A 72 g indoor quadcopter needs its blades kept off walls. One piece sits at each of its four motors, which makes 400,000 a year.

Datum: the motor's axis, with z = 0 on the canopy's flat seat; "inboard" is toward the aircraft's middle.

- The motor can, 8.5 mm across, stands up to z 6.5.
- Inboard at 7.5 mm the canopy has a pocket 3.8 mm wide and 0.6 mm deep, with a pilot hole for a 1.4 x 5 mm screw, head 2.7 mm.
- Blade tips turn at a radius of 33 mm, about z 10.8.
- A flat wall square to any direction within 45 degrees of outboard must touch this piece first.
- Nothing may reach beyond 52 mm from the axis.
- A fall can put 0.7 J into one of them, and it should bend and come back.
- The repair desk takes it off to change motors.

It has to give in a crash and come back, so I choose TPU of about 60 Shore D, injection moulded in one piece.

PP wouldn't come back from the 0.7 J. A slim guard of it holds about 680 mm³, and at 30 MPa, with a modulus of 1,400 MPa, bending stores at most 680 x 30² / (6 x 1,400) = 73 N mm, or 0.07 J. That is a tenth of the load, and the rest would leave the guard bent. TPU recovers from 20% strain at some 15 MPa and so stores up to 15 x 0.2 / 6 = 0.5 N mm in each mm³. It is about an eighth as stiff as PP, so struts and bow are 1.7 times as wide and high as in that slim guard: 4.8 x 3.6 mm for a strut at the collar, 3.2 x 4.1 mm for the bow. The struts' extra height is all on top, to stay clear of the canopy, and the collar is 3.7 mm high to carry them.

That alone isn't enough. Struts and bow hold 1,700 mm³, which would store 0.85 J if every length of them bent to its limit at once. A blow at one spot bends a strut fully only at its root, which leaves about a third, 0.28 J, against 0.78 J with the 8 g that four such guards and the bumpers below add to the aircraft. Still thicker ones won't do: at a third of 0.5 N mm they would need some 5,700 mm³ each and add 25 g to a 72 g aircraft. So I ask the arms' designer for a bumper on the end of each arm, to take the other 0.5 J: a block of EPP foam of 60 g/l, 14 mm wide, from z -5 down to z -25, that reaches out under the blades to 30 mm from the motor's axis. It crushes at some 0.3 MPa, so in 8 mm it takes 14 x 20 x 0.3 x 8 = 670 N mm, or 0.67 J, and it springs back. The wall then stands 22 mm from the axis. That is 33 - 22 = 11 mm inside the circle of the blade tips, so the guard keeps the blades off the wall in light bumps only: in a blow this hard they strike it, and must be checked afterwards. A strut folded against the wall bends to a radius of some 12 mm, or 9.3 mm if it folds down over the canopy's edge, which strains it by 1.8 / 9.3 = 19% at most. A wall square to the aircraft's nose meets only the bumper's corner, but there two guards share the blow. Each bumper weighs 0.4 g and lies under 8% of the blades' disc, which costs a little lift. Until the arms have it, the guard misses this need.

An arc at 39 mm radius leaves at least 4.3 mm to the blade tips. It spans 53.5 degrees to each side, which covers the 45 asked for. Its middle lies low at z 2.8, and its ends climb to z 11.3, level with the blades. Balls of 3.4 mm blunt the tips. The bow is 3.2 x 4.1 mm between the struts and slimmer toward its ends.

Two struts, 4.8 mm wide at the collar and 2.7 mm at the bow, carry it. The collar's bore is 8.7 mm with four flats 8.3 mm across: the flats grip the 8.5 mm can and the collar springs between them. A lug drops into the canopy's pocket, so that a bump can't turn the guard, and one screw through it keeps the guard down.

The model, in CadQuery:

```python
"""Guard."""

import math
import cadquery as cq

PITCH = 105
ARM = PITCH / math.sqrt(2)
KEY_S, KEY_W, KEY_H = ARM - 7.5, 3.6, 1.6  # lug by which a guard is screwed to the canopy
KEY_SUNK = 0.6
CLEAR_D = 1.6
CAN_D = 8.5
GRIP_D = 8.3
COLLAR_D, COLLAR_H, COLLAR_BORE = 11.2, 3.7, 8.7
BOW_R, BOW_W, BOW_H, BOW_Z, BOW_ANGLE = 39, 3.2, 4.1, 2.8, 53.5  # bow and struts are stout because TPU is soft
RISE_FROM, RISE, BALL_D, STRUT_ANGLE, STRUT_W, STRUT_H = 22, 8.5, 3.4, 26.5, 4.8, 3.4


def rounded(wide, high, r):
    """A rectangular wire with rounded corners, centred on the origin."""
    x, y = wide / 2, high / 2
    wire = cq.Wire.makePolygon([cq.Vector(-x, -y), cq.Vector(x, -y), cq.Vector(x, y), cq.Vector(-x, y)], close=True)
    return wire.fillet2D(r, wire.Vertices())


def bow_height(angle):
    return BOW_Z + RISE * max(0, (abs(angle) - RISE_FROM) / (BOW_ANGLE - RISE_FROM)) ** 2.2


def make_guard():
    sections = []
    for k in range(-12, 13):
        angle, slim = BOW_ANGLE * k / 12, (k / 12) ** 6
        taper = max(0, abs(k) / 6 - 1) ** 1.5  # full between the struts, thinner toward the tips
        place = cq.Location((0, 0, 0), (0, 0, 1), angle) * cq.Location((BOW_R, 0, bow_height(angle)), (1, 0, 0), 90)
        sections.append(rounded(BOW_W - 1.3 * taper, BOW_H - 1.4 * slim, 0.45).moved(place))
    guard = cq.Workplane(obj=cq.Solid.makeLoft(sections))

    for side in (1, -1):
        ball = cq.Workplane(origin=(BOW_R, 0, bow_height(BOW_ANGLE))).sphere(BALL_D / 2)
        guard = guard.union(ball.rotate((0, 0, 0), (0, 0, 1), side * BOW_ANGLE))
        ends = [
            rounded(wide, high, 0.35).moved(cq.Location(cq.Plane.named("YZ", (r, 0, z))))
            for r, z, wide, high in (
                (COLLAR_D / 2 - 0.7, COLLAR_H / 2, STRUT_W, COLLAR_H - 0.1),
                (BOW_R, BOW_Z, STRUT_W - 2.1, STRUT_H),
            )
        ]
        strut = cq.Workplane(obj=cq.Solid.makeLoft(ends, True))
        guard = guard.union(strut.rotate((0, 0, 0), (0, 0, 1), side * STRUT_ANGLE))

    guard = guard.union(cq.Workplane().circle(COLLAR_D / 2).extrude(COLLAR_H))

    x0, x1 = KEY_S - ARM - KEY_W / 2, -COLLAR_BORE / 2 + 1.5
    key = (
        cq.Workplane(origin=((x0 + x1) / 2, 0, -KEY_SUNK))
        .box(x1 - x0, KEY_W, KEY_SUNK + KEY_H, centered=(True, True, False))
        .edges("|Z")
        .fillet(KEY_W / 2 - 0.1)
    )
    guard = guard.union(key)
    guard = guard.cut(cq.Workplane(origin=(KEY_S - ARM, 0, -KEY_SUNK)).circle(CLEAR_D / 2).extrude(KEY_SUNK + KEY_H))
    guard = guard.cut(cq.Workplane(origin=(0, 0, -KEY_SUNK)).circle((CAN_D + 0.6) / 2).extrude(KEY_SUNK))

    # four flats grip the can, and the collar springs between them
    flats = cq.Workplane().rect(GRIP_D, GRIP_D).extrude(COLLAR_H).rotate((0, 0, 0), (0, 0, 1), 45)
    guard = guard.cut(cq.Workplane().circle(COLLAR_BORE / 2).extrude(COLLAR_H).intersect(flats))
    lead_in = cq.Solid.makeCone(GRIP_D / 2 + 0.4, GRIP_D / 2 - 0.05, 0.45)
    return guard.cut(cq.Workplane(obj=lead_in))


result = make_guard()
```
